This part closes the outboard side of a cart's axle bearing box, keeps grease in and grit out, and limits the bearing's movement along the axle.
- Box: 160 mm bore, flat face, six M10 threads on a 190 mm circle. A 0.5 mm gasket goes on the face.
- The bearing's outer ring lies 22 mm inside that face.
- In half of the boxes the bearing must float 3 mm outward. In the others a 3 mm ring is laid against it, and it may have about 0.5 mm of play. One cover has to serve both.
- Bolt heads on the axle's end stand 20 mm beyond the bearing, within 106 mm diameter, and move with it.
- Thrust: up to 18 kN outward.
- 240 a year.

One spigot length can serve both kinds of box. It is 19 long, so with the gasket it ends 3.5 short of the outer ring. Left alone, the bearing floats by that much. With the 3 mm ring in the gap, only 0.5 is left as play.

The spigot is 159.9 across for the 160 bore, and its 146 bore leaves a rim that meets the outer ring only. Inside, the cover's floor is turned 3 deeper than the flange's face. Without this the bolt heads would have 2.5 mm of room and 3.5 of travel, and would hit the cover. Now 2 mm remains at the end of the float.

I turn it from C45 bar, which spares a pattern for 240 a year. The flange is 224 across and 16 thick; with the spigot the piece is 35 long, and the blank is sawn longer than that. Six M10 screws share the thrust at 3 kN each, with their heads sunk 10 deep, flush with the face.

CAD program (CadQuery, mm):

```python
"""Outer cover. z points outboard from the flange's face, which the gasket holds 0.5 off the box's face."""

from math import hypot
import cadquery as cq

CLEAR = {3: 3.4, 4: 4.5, 5: 5.5, 6: 6.6, 8: 9, 10: 11, 12: 13.5, 16: 17.5, 24: 26}  # ISO 273
JOURNAL_D = 90
AXLE_BEARING = (JOURNAL_D, 160, 40)
BEARING_FLOAT = 3  # outward, where no ring is laid in; the floor is recessed as deep
HOUSING_W = 84
HOUSING_R = 112
COVER_T = 16
SPIGOT_BORE = 146
COVER_SCREW_R = 95
COVER_SINK = (18, 10)
SPIGOT_L = (HOUSING_W - AXLE_BEARING[2]) / 2 - BEARING_FLOAT


def chamfered(points):
    """Points (r, z) of a turned section; a third number breaks that corner."""
    out = []
    for before, corner, after in zip([points[-1], *points], points, [*points[1:], points[0]]):
        for other in (before, after) if len(corner) > 2 else ():
            share = corner[2] / hypot(other[0] - corner[0], other[1] - corner[1])
            out.append((corner[0] + share * (other[0] - corner[0]), corner[1] + share * (other[1] - corner[1])))
        if len(corner) == 2:
            out.append(corner)
    return out


SPIGOT_R = (AXLE_BEARING[1] - 0.1) / 2
OUTER_COVER = [(0, BEARING_FLOAT), (SPIGOT_BORE / 2, BEARING_FLOAT, 1), (SPIGOT_BORE / 2, -SPIGOT_L), (SPIGOT_R, -SPIGOT_L, 1), (SPIGOT_R, 0),
               (HOUSING_R, 0), (HOUSING_R, COVER_T, 2), (0, COVER_T)]

cover = (
    cq.Workplane("XZ")
    .polyline(chamfered(OUTER_COVER))
    .close()
    .revolve(360, (0, 0, 0), (0, 1, 0))
    .faces(">Z")
    .workplane(origin=(0, 0, COVER_T))
    .polarArray(COVER_SCREW_R, 30, 360, 6)
    .cboreHole(CLEAR[10], COVER_SINK[0], COVER_SINK[1])
)

result = cover
```
